We need a small hub that joins a glass encoder disc to the rear end of a motor shaft. It spins at up to 6,000 rpm, and 3,000 are needed each year.

Start from the shaft's shoulder, where the hub stops. The shaft beyond it is 5.98 mm across and 9 mm long, with a flat 2.5 mm from the axis, centred 3.5 mm from the shoulder. The disc is 1 mm thick with a 9 mm bore, and its front face belongs at 7.5 mm. Its tracks are at 11 mm radius and must stay clear. The disc is centred by its tracks on the turning shaft, then glued, so it needs some freedom sideways.

A fixed emitter holder comes within 7.3 mm of the axis, and a circuit board lies at 10.5 mm. The hub must come off for service.

The disc must run flat, so its seat has to be square to the bore. I turn bore, seat and spigot in one chucking, from 6061-T6 bar.

The bore is 6 mm, 0.02 mm over the shaft. An M3 set screw holds the hub on the shaft's flat and can be loosened again. The screw pushes the hub slightly off centre, but the disc is centred afterwards, so that error is taken out.

The body is 13 mm across, which clears the emitter holder by 0.8 mm. It is also just right for a 4 mm set screw, which reaches from the flat at 2.5 mm to the surface at 6.5 mm and so does not stick out.

The seat is at 7.5 mm and gives a glue land about 2 mm wide, well inside the tracks. The spigot above it is 8.8 mm across, so the disc can shift 0.1 mm each way. It ends at 9 mm, 1.5 mm short of the board.

CAD program (OpenSCAD, mm):

```openscad
// Encoder hub.

$fn = 96;

EDGE = 0.3;
M3 = 3;
HUB_Y = 127;
HUB_D = 13;
HUB_L = 9;
HUB_BORE = 6;
SET_SCREW_Y = 130.5;
DISC_Y = 134.5;
DISC_BORE = 9;
DISC_PLAY = 0.2;  // room to centre the disc by its tracks

bore_r = HUB_BORE / 2;
hub_r = HUB_D / 2;
spigot_r = (DISC_BORE - DISC_PLAY) / 2;
seat_z = DISC_Y - HUB_Y;

// Corners as [radius, z], to be revolved about Z.
HUB_PROFILE = [
    [bore_r, EDGE],
    [bore_r + EDGE, 0],
    [hub_r - EDGE, 0],
    [hub_r, EDGE],
    [hub_r, seat_z],
    [spigot_r, seat_z],
    [spigot_r, HUB_L - EDGE],
    [spigot_r - EDGE, HUB_L],
    [bore_r + EDGE, HUB_L],
    [bore_r, HUB_L - EDGE]
];

module hub() {
    difference() {
        rotate_extrude() polygon(HUB_PROFILE);

        // Set screw, through the +y wall only
        translate([0, 0, SET_SCREW_Y - HUB_Y])
            rotate([-90, 0, 0])
                cylinder(d = M3, h = HUB_D);
    }
}

hub();
```
